Please design the wheel half of a two-piece gear in a servo's train; 20,000 are needed a year. The other half, a pinion, ends in a toothed stub: 11 teeth of module 0.4, 20°, shift +0.4, cut down to 4.64 mm across, root 3.72. Your wheel seats on the shoulder at the stub's foot, 5.42 mm across. Call that z = 0.

The stub ends at z 1.9, and that end must stay free to run against a fixed bush at z 1.95. Below, another gear turns at z -0.2. A bearing 10 mm across stands 10 mm to the side, from z 1.0 upward.

The driver is a 10-tooth pinion, module 0.3, 20°, shift +0.4, at 6.15 mm, with teeth from z -0.25 to 1.9. At stall your wheel passes 0.31 N m to the stub. It runs in grease at up to 590 rpm.

The centre distance sets the tooth count: 2 x 6.15 / 0.3 = 41, less the driver's 10, leaves 31. A shift of -0.4 balances the driver's. The tips then stand at 4.83 mm radius, 0.17 mm from the bearing.

At stall the tooth force is 310 / 4.65 = 67 N, and flank pressure reaches about 1,900 MPa. So the wheel is 16MnCr5, hobbed and case-hardened. It is 1.8 mm thick, which nearly fills the room and still leaves the stub's end 0.1 mm proud.

Torque passes through a broached toothed hole, 4.62 mm across, which makes a 0.02 mm press on the stub. Eleven keys, about 0.41 mm high and 1.4 mm long in contact, carry the load at roughly 23 MPa, so the joint does not rely on friction. A countersink on the shoulder side guides the stub in and stays inside the shoulder's seating ring.

The model, in CadQuery:

```python
"""Wheel C, drawn upside down: the face that seats on the shoulder, the brief's z = 0, is at z = 1.8 here."""

import math
import cadquery as cq


def polar(radius, angle):
    return radius * math.cos(math.radians(angle)), radius * math.sin(math.radians(angle))


class Gear:
    def __init__(self, module, teeth, shift, addendum, backlash):
        self.module = module
        self.teeth = teeth
        self.shift = shift
        self.addendum = addendum
        self.backlash = backlash


PRESSURE_ANGLE = 20
WHEEL_C = Gear(0.3, 31, -0.4, 1, 0.015)
PINION_C = Gear(0.4, 11, 0.4, 0.88, 0.01)


def tip_r(gear):
    return gear.module * (gear.teeth / 2 + gear.shift + gear.addendum)


def root_r(gear):
    return gear.module * (gear.teeth / 2 + gear.shift - 1.25)


def stub_r(gear):
    """Where a pinion carries its wheel, its teeth are cut down to a spline."""
    return round(root_r(gear) + 1.15 * gear.module, 2)


EDGE = 0.1
PRESS = 0.02
WHEEL_C_T = 1.8


def flank_point(gear, radius, side):
    """A point of the involute that bounds the first tooth gap; the first tooth points along +x."""
    pressure, pitch_r = math.radians(PRESSURE_ANGLE), gear.module * gear.teeth / 2
    thickness = gear.module * (math.pi / 2 + 2 * gear.shift * math.tan(pressure)) - gear.backlash
    roll = math.acos(min(pitch_r * math.cos(pressure) / radius, 1))
    half_tooth = thickness / (2 * pitch_r) + math.tan(pressure) - pressure - math.tan(roll) + roll
    middle = 180 / gear.teeth
    return polar(radius, middle + side * (middle - math.degrees(half_tooth)))


def tooth_gaps(gear, thickness):
    base_r = gear.module * gear.teeth / 2 * math.cos(math.radians(PRESSURE_ANGLE))
    root, end = root_r(gear), tip_r(gear) + 0.03 * gear.module
    bend = base_r + (end - base_r) * 0.45
    middle = 180 / gear.teeth
    gap = (
        cq.Workplane("XY")
        .moveTo(*flank_point(gear, root, -1))
        .lineTo(*flank_point(gear, base_r, -1))
        .threePointArc(flank_point(gear, bend, -1), flank_point(gear, end, -1))
        .threePointArc(polar(end, middle), flank_point(gear, end, 1))
        .threePointArc(flank_point(gear, bend, 1), flank_point(gear, base_r, 1))
        .lineTo(*flank_point(gear, root, 1))
        .threePointArc(polar(root, middle), flank_point(gear, root, -1))
        .close()
        .extrude(thickness)
        .val()
    )
    return cq.Workplane("XY").polarArray(0, 0, 360, gear.teeth).eachpoint(lambda loc: gap.moved(loc))


def spline_socket(pinion, thickness):
    """The toothed hole of a wheel: PRESS tight on the stubs of its pinion's teeth."""
    return (
        cq.Workplane("XY")
        .circle(stub_r(pinion) - PRESS / 2)
        .extrude(thickness)
        .cut(tooth_gaps(pinion, thickness))
        .union(cq.Workplane("XY").circle(root_r(pinion) + 0.04).extrude(thickness))
    )


def socket_mouth_r(pinion):
    return stub_r(pinion) + EDGE


def socket_mouth(pinion):
    """The countersink by which a pinion enters its wheel; it hangs under z = 0."""
    return (
        cq.Workplane("XZ")
        .polyline([(0, 0), (socket_mouth_r(pinion), 0), (0, -socket_mouth_r(pinion))])
        .close()
        .revolve(360, (0, 0), (0, 1))
    )


gear = WHEEL_C
thickness = WHEEL_C_T
on_pinion = PINION_C

result = (
    cq.Workplane("XY")
    .circle(tip_r(gear))
    .extrude(thickness)
    .cut(socket_mouth(on_pinion).translate((0, 0, thickness)))
    .cut(tooth_gaps(gear, thickness))
    .cut(spline_socket(on_pinion, thickness))
)
```
